The struts that lock a reclining backrest push on a cross axle. At each end the axle turns in a bronze bush, and this part holds the bush in the side of a sheet-steel housing.

- Bush: 25 mm bore, 28 mm outside, 20 mm long, pressed in.
- Housing side: steel sheet 3.04 mm thick. Its opening is cut to suit this part.
- The outer faces of the two housing sides are 196 mm apart. Nothing may stand out beyond them, since the strut heads run there.
- Both bushes must lie on one line, or the axle binds.
- Load: 6.2 kN across the axle at each side, when the patient pushes back.
- Slow movement, a few times a day.
- 400 a year, two for each housing.

A 3 mm sheet cannot hold a bush 20 mm long, so a ring is welded into it. It is sawn from thick S235 tube, 38.1 mm outside with a wall of 6.35 mm, to 20 mm, the bush's full length.

The outer face is flush with the housing's side and the remaining 17 mm point inward, clear of the strut heads. The wall, 6.35 mm at the weld and 5 mm once the bore is finished, keeps the bore round under the press fit and the weld. The outside bears on the edge of the sheet with 6,200 / (38.1 x 3.04) = 54 MPa, so the weld does not carry the whole load. On the axle the bush sees 6,200 / (25 x 20) = 12.4 MPa.

Welding pulls the two rings out of line. Therefore the 28 mm bores are finished afterwards, both in one pass. A ring with a bore of 28 mm from the start would leave nothing for that. This one is welded in with the tube's own bore of 25.4 mm, so that (28 - 25.4) / 2 = 1.3 mm a side is left to cut after welding. The load acts a little inside the sheet and tilts the ring slightly; the axle, which runs through both sides, limits that.

The model, in CadQuery:

```python
"""Shaft boss."""

import cadquery as cq

SHAFT_BOSS_D = 38.1
SHAFT_BOSS_L = 20
SHAFT_BOSS_WALL = 6.35  # the tube's; after welding, both bores are opened to 28 in one pass for the bushes

result = (
    cq.Workplane("XY")
    .circle(SHAFT_BOSS_D / 2)
    .circle(SHAFT_BOSS_D / 2 - SHAFT_BOSS_WALL)
    .extrude(SHAFT_BOSS_L / 2, both=True)
)
```
